In a wearable elbow drive, a bevel pinion turns a wheel on the elbow shaft. One part must hold the gearhead and three ball bearings in line.

Datum: the elbow axis where it leaves a 3 mm aluminium hinge plate; h is height above the plate, y runs up the arm.

- Plate: 22 mm wide, free for fixing from y = 33, where the turning hinge cover ends, to 51.2.
- Shaft bearing, 16 x 5 mm: h = 32.5 to 37.5. A cap holds it down with two M2.5 screws, 10.8 mm to each side of the elbow axis.
- Pinion axis: h = 31.5, along y. Bearings 13 x 5 mm from y = 12.5 and 21 x 5 mm from y = 36.9.
- Gearhead face: y = 44; pilot 21 x 2 mm; four M3 on a 26 mm circle.
- Wheel: 53 mm diameter, h = 20 to 26.5. Its 39 mm recess has its floor at h = 22.5, with screw heads inside 22.5 mm diameter.
- Pinion: up to 18 mm across.
- Peak: 410 N at the teeth, 9.4 N m about the elbow axis.
- Width limit 30 mm. Five a year.

Alignment decides this part. If the seats were in separate pieces, their joints would add to the mesh error, so I mill everything from one block of 6061-T6.

The gearhead's pilot and the larger pinion bearing are both 21 mm, so they share one bore. The nose bearing's seat is bored in line from the same side.

A 9 mm upright carries the gearhead. From it a bridge 27 mm wide reaches over the wheel to the shaft's bearing, 1 mm clear of the teeth. A 19 mm window lets the pinion through and leaves a 4 mm rail on each side. The nose bearing needs more height than the bridge has, so a 13 mm wide rib dips into the wheel's recess, beyond the screw heads and 1 mm above the floor.

The foot takes two M4 screws and two 3 mm dowels, 13 mm apart. At peak each dowel carries 9.4 / 0.013 = 720 N, or 102 MPa in shear. Their holes are reamed together with the plate's.

CAD program (FreeCAD, mm):

```python
"""Gearhead mount. Holds the gearhead and all three ball bearings, so that the tooth forces close in metal.

z starts in the middle of the hinge plate's thickness: z = h + 1.5."""

import math
import FreeCAD as App
import Part
from FreeCAD import Vector

M3_CLEAR = 3.4
LEAD_IN, PRESS = 0.3, 0.03
DOWEL_D = 3
MOTOR_AXIS = 33
GEARHEAD_FACE = 44  # from the elbow axis
GEARHEAD_PILOT_L = 2
GEARHEAD_PCD = 26
BEARING_W = 5
SEAT_PRESS = 0.015
SHAFT_BEARING = (8, 10.6, 11, 16)  # 688: bore, inner ring, outer ring's bore, outside
PINION_BEARING = (12, 14.9, 15.3, 21)  # 6801
NOSE_BEARING = (6, 8.2, 8.6, 13)  # 686
SHAFT_SEAT_D, NOSE_SEAT_D = SHAFT_BEARING[3] - SEAT_PRESS, NOSE_BEARING[3] - SEAT_PRESS
SHAFT_BEARING_AT, NOSE_BEARING_AT, PINION_FLOAT = 34, 12.5, 0.1
PINION_BEARING_AT = GEARHEAD_FACE - GEARHEAD_PILOT_L - PINION_FLOAT - BEARING_W  # the gearhead's pilot shuts it in
MOUNT_W, MOUNT_FRONT, MOUNT_CORNER = 27, 35, 3.5
UPRIGHT_UNDER, UPRIGHT_TOP = MOTOR_AXIS - MOUNT_W / 2, MOTOR_AXIS + MOUNT_W / 2
BRIDGE_UNDER, BRIDGE_TOP, BRIDGE_RELIEF, BRIDGE_STEP = 29, SHAFT_BEARING_AT + BEARING_W, 32.5, 9.5
RIB_W, RIB_FROM, RIB_UNDER, RIB_TOP = 13, 12, 25, 41.5  # round the nose bearing
WINDOW_W, WINDOW_CORNER, WINDOW_FROM = 19, 3, NOSE_BEARING_AT + BEARING_W
PINION_PASSAGE_D, NOSE_RELIEF_D, NOSE_RELIEF_L, SHAFT_LIP_D = 18.5, 10, 1, 13.5
FOOT_W, FOOT_HEEL, HEEL_TOP, MOUNT_THREAD, MOUNT_DRILL = 22, 51, 9.5, 10.5, 12.5
MOUNT_SCREWS = [(-6, 40), (6, 40)]
MOUNT_DOWELS = [(-6.5, 47.5), (6.5, 47.5)]
BEARING_CAP_SCREWS = [(-10.8, 0), (10.8, 0)]
BEARING_CAP_SCREW_D = 2.5
BAR_T = 3


def polar(radius, degrees, centre=(0, 0)):
    return (centre[0] + radius * math.cos(math.radians(degrees)), centre[1] + radius * math.sin(math.radians(degrees)))


GEARHEAD_SCREWS = [polar(GEARHEAD_PCD / 2, a) for a in (45, 135, 225, 315)]


def block(width, y_from, y_to, z_from, z_to):
    """A box with its middle at x = 0."""
    return Part.makeBox(width, y_to - y_from, z_to - z_from, Vector(-width / 2, y_from, z_from))


def rounded_block(width, y_from, y_to, z_from, z_to, corner):
    """The same, with its upright edges rounded."""
    box = block(width, y_from, y_to, z_from, z_to)
    upright = [e for e in box.Edges if e.BoundBox.ZLength > (z_to - z_from) / 2]
    return box.makeFillet(corner, upright)


def keyhole(radius, end, z):
    """Round about the elbow axis, and straight up the arm."""
    sides = Part.makePolygon([Vector(radius, 0, z), Vector(radius, end, z), Vector(-radius, end, z), Vector(-radius, 0, z)])
    arc = Part.Arc(Vector(-radius, 0, z), Vector(0, -radius, z), Vector(radius, 0, z)).toShape()
    return Part.Face(Part.Wire(sides.Edges + [arc]))


foot, seat, nose_seat, passage = BAR_T / 2, PINION_BEARING[3] / 2, NOSE_SEAT_D / 2, MOUNT_FRONT - WINDOW_CORNER

mount = keyhole(MOUNT_W / 2, MOUNT_FRONT, BRIDGE_UNDER).extrude(Vector(0, 0, BRIDGE_TOP - BRIDGE_UNDER))
mount = mount.cut(block(2 * MOUNT_W, BRIDGE_STEP - MOUNT_W, BRIDGE_STEP, BRIDGE_RELIEF - BEARING_W, BRIDGE_RELIEF))
mount = mount.fuse(block(RIB_W, RIB_FROM, WINDOW_FROM, RIB_UNDER, RIB_TOP)).removeSplitter()
mount = mount.cut(rounded_block(WINDOW_W, WINDOW_FROM, MOUNT_FRONT, 0, UPRIGHT_TOP, WINDOW_CORNER))
mount = mount.fuse(block(MOUNT_W, MOUNT_FRONT, GEARHEAD_FACE, UPRIGHT_UNDER, UPRIGHT_TOP)).removeSplitter()
mount = mount.fuse(rounded_block(FOOT_W, MOUNT_FRONT, FOOT_HEEL, foot, UPRIGHT_UNDER, MOUNT_CORNER)).removeSplitter()
mount = mount.cut(block(MOUNT_W, GEARHEAD_FACE, GEARHEAD_FACE + MOUNT_W, HEEL_TOP, HEEL_TOP + MOUNT_W))

# One stepped bore: the gearhead's pilot and the pinion's bearing share a seat, in line with the nose bearing's
half_section = [(0, GEARHEAD_FACE), (seat + LEAD_IN, GEARHEAD_FACE), (seat, GEARHEAD_FACE - LEAD_IN), (seat, PINION_BEARING_AT), (PINION_PASSAGE_D / 2, PINION_BEARING_AT),
                (PINION_PASSAGE_D / 2, passage), (nose_seat + LEAD_IN, passage), (nose_seat + LEAD_IN, WINDOW_FROM), (nose_seat, WINDOW_FROM - LEAD_IN), (nose_seat, NOSE_BEARING_AT),
                (NOSE_RELIEF_D / 2, NOSE_BEARING_AT), (NOSE_RELIEF_D / 2, NOSE_BEARING_AT - NOSE_RELIEF_L), (0, NOSE_BEARING_AT - NOSE_RELIEF_L)]
corners = [Vector(radius, y, MOTOR_AXIS) for radius, y in half_section]
bore = Part.Face(Part.makePolygon(corners + corners[:1])).revolve(Vector(0, 0, MOTOR_AXIS), Vector(0, 1, 0), 360)
cuts = [bore]
for x, z in GEARHEAD_SCREWS:
    cuts.append(Part.makeCylinder(M3_CLEAR / 2, GEARHEAD_FACE - MOUNT_FRONT, Vector(x, MOUNT_FRONT, MOTOR_AXIS + z), Vector(0, 1, 0)))

# The output shaft's seat, and the threads for its cap
cuts.append(Part.makeCylinder(SHAFT_LIP_D / 2, BRIDGE_TOP))
cuts.append(Part.makeCylinder(SHAFT_SEAT_D / 2, BEARING_W, Vector(0, 0, SHAFT_BEARING_AT)))
cuts.append(Part.makeCone(SHAFT_SEAT_D / 2, SHAFT_SEAT_D / 2 + LEAD_IN, LEAD_IN, Vector(0, 0, BRIDGE_TOP - LEAD_IN)))
for x, y in BEARING_CAP_SCREWS:
    cuts.append(Part.makeCylinder(BEARING_CAP_SCREW_D / 2, BRIDGE_TOP, Vector(x, y, 0)))
for x, y in MOUNT_SCREWS:
    cuts.append(Part.makeCylinder(2, MOUNT_THREAD, Vector(x, y, foot)))
    cuts.append(Part.makeCylinder(1.65, MOUNT_DRILL, Vector(x, y, foot)))
for x, y in MOUNT_DOWELS:
    cuts.append(Part.makeCylinder((DOWEL_D - PRESS) / 2, HEEL_TOP, Vector(x, y, 0)))

for piece in cuts:
    mount = mount.cut(piece)

result = mount.removeSplitter()
Part.show(result)
```
